- Joins a vertical ball screw, its two supports and its motor bracket into one unit, which then goes onto a load port's upright.
- Datum: the screw's axis at its lower shoulder. The upright's face lies 37 mm behind.
- Both supports stand 25 mm behind the axis, on M6 screws 46 mm apart. The lower one has two rows, 8 and 21 mm below the datum; the upper one has a single row at 464 mm above.
- The motor bracket's top face lies 84 mm below the datum.
- Two 5 mm dowels stand 7 mm out of the upright, 32 mm to the right of the axis, 40 and 390 mm up.
- Room: 43 mm to the left of the axis, 42 mm to the right.
- Load: 480 N along the screw as the lift starts.
- The whole port may weigh 80 kg.
- Clean room; 300 a year.

Screw, supports and motor have to share one line, which is easiest to set on the bench. So they get a plate of their own: milled 6061, 80 × 562 × 12 mm, with both supports on the same face.

The 12 mm fill the space between the supports' feet and the upright, and give the M6 screws full threads. The motor bracket is screwed to the lower end face.

A hole takes the lower dowel. A slot that points at it takes the upper, so the dowels' distance may stray while the screw stays upright.

Six M5 screws, with sunk heads, hold the plate in three rows. The start thrust tips it by 480 N × 37 mm; over the 245 mm between the lower two rows that is only 72 N.

So metal can go: two windows, 44 mm wide and 375 mm long together, save 0.5 kg and leave 18 mm on each side, which is enough for the dowels.

The part in OpenSCAD (millimetres):

```openscad
// Screw base.

$fn = 96;
eps = 0.01;

// Directions, as the turn that brings z along them
DOWN = [180, 0, 0];
FRONT = [90, 0, 0];
REAR = [-90, 0, 0];

// M5 screws
M5 = 5;
M5_PITCH = 0.8;
M5_CLEAR = 5.5;
M5_COUNTERBORE = 10;

// Ball screw and the blocks that carry its ends
SCREW_16_THREAD = 460;
BK12_AXIS = 25;
BK12_LENGTH = 25;
BK12_ACROSS = 46;
BK12_ALONG = 6.5;
BK12_M = 6;
BF12_RACE_L = 8;
SUPPORT_SETBACK = 2;  // from a screw's shoulder to its fixed block

DOWEL_D = 5;
// the second pin of a pair stands in a slot, with this room along and across it
DOWEL_SLIDE = 1.5;
DOWEL_SLOT_PLAY = 0.02;

PLATE_T = 12;
SCREW_BASE_W = 80;
SCREW_BASE_Z = [-84, 478];
WINDOWS_Z = [[15, 175], [205, 420]];
WINDOW_W = 44;
WINDOW_R = 10;

LIFT_BRACKET_T = 10;
LIFT_FIXED_Z = -SUPPORT_SETBACK - BK12_LENGTH / 2;
LIFT_FREE_Z = SCREW_16_THREAD + BF12_RACE_L / 2;

SCREW_BASE_SCREWS = spots(both(32), BK12_AXIS, [-55, 190, 435]);
SCREW_BASE_SINK = 5.5;
SCREW_BASE_DOWELS = spots([32], BK12_AXIS + PLATE_T, [40, 390]);
LIFT_SUPPORT_SCREWS = spots(both(BK12_ACROSS / 2), BK12_AXIS,
                            concat(both(BK12_ALONG, LIFT_FIXED_Z), [LIFT_FREE_Z]));
LIFT_BRACKET_SCREWS = spots(both(34), BK12_AXIS + PLATE_T / 2, [SCREW_BASE_Z[0]]);
LIFT_BRACKET_SCREW_L = 20;
LIFT_BRACKET_THREAD_L = ceil(2 * (LIFT_BRACKET_SCREW_L - LIFT_BRACKET_T + 1.5 * M5_PITCH)) / 2;

function both(half, middle = 0) = [middle - half, middle + half];

// Every point that these coordinates give.
function spots(xs, y, zs) = [for (x = xs, z = zs) [x, y, z]];

// Holes into a face that looks along way.
module bore(points, way, d, depth) {
    for (p = points)
        translate(p) rotate(way) translate([0, 0, -depth])
            cylinder(d = d, h = depth + eps);
}

// Tapped holes, drilled three pitches deeper than their thread.
module blind_thread(points, way, m, pitch, depth) {
    bore(points, way, m, depth);
    bore(points, way, m - pitch, depth + 3 * pitch);
}

// A rectangle between two pairs of coordinates.
module span(u, v, r = 0) {
    translate([u[0] + r, v[0] + r])
        if (r > 0)
            offset(r = r) square([u[1] - u[0] - 2 * r, v[1] - v[0] - 2 * r]);
        else
            square([u[1] - u[0], v[1] - v[0]]);
}

// Seats for two level dowels, one above the other: a hole, and a slot that points at it.
module hole_and_slot(pins, way, d, depth) {
    bore([pins[0]], way, d, depth);
    hull()
        bore([for (s = both(DOWEL_SLIDE / 2)) pins[1] + [0, 0, s]],
             way, d + DOWEL_SLOT_PLAY, depth);
}

difference() {
    translate([0, BK12_AXIS + PLATE_T, 0]) rotate(FRONT)
        linear_extrude(PLATE_T)
            difference() {
                span(both(SCREW_BASE_W / 2), SCREW_BASE_Z);
                for (z = WINDOWS_Z)  // windows save weight
                    span(both(WINDOW_W / 2), z, WINDOW_R);
            }

    hole_and_slot(SCREW_BASE_DOWELS, REAR, DOWEL_D, PLATE_T + eps);

    bore(SCREW_BASE_SCREWS, FRONT, M5_CLEAR, PLATE_T + eps);
    bore(SCREW_BASE_SCREWS, FRONT, M5_COUNTERBORE, SCREW_BASE_SINK);

    blind_thread(LIFT_BRACKET_SCREWS, DOWN, M5, M5_PITCH, LIFT_BRACKET_THREAD_L);

    bore(LIFT_SUPPORT_SCREWS, FRONT, BK12_M, PLATE_T + eps);
}
```
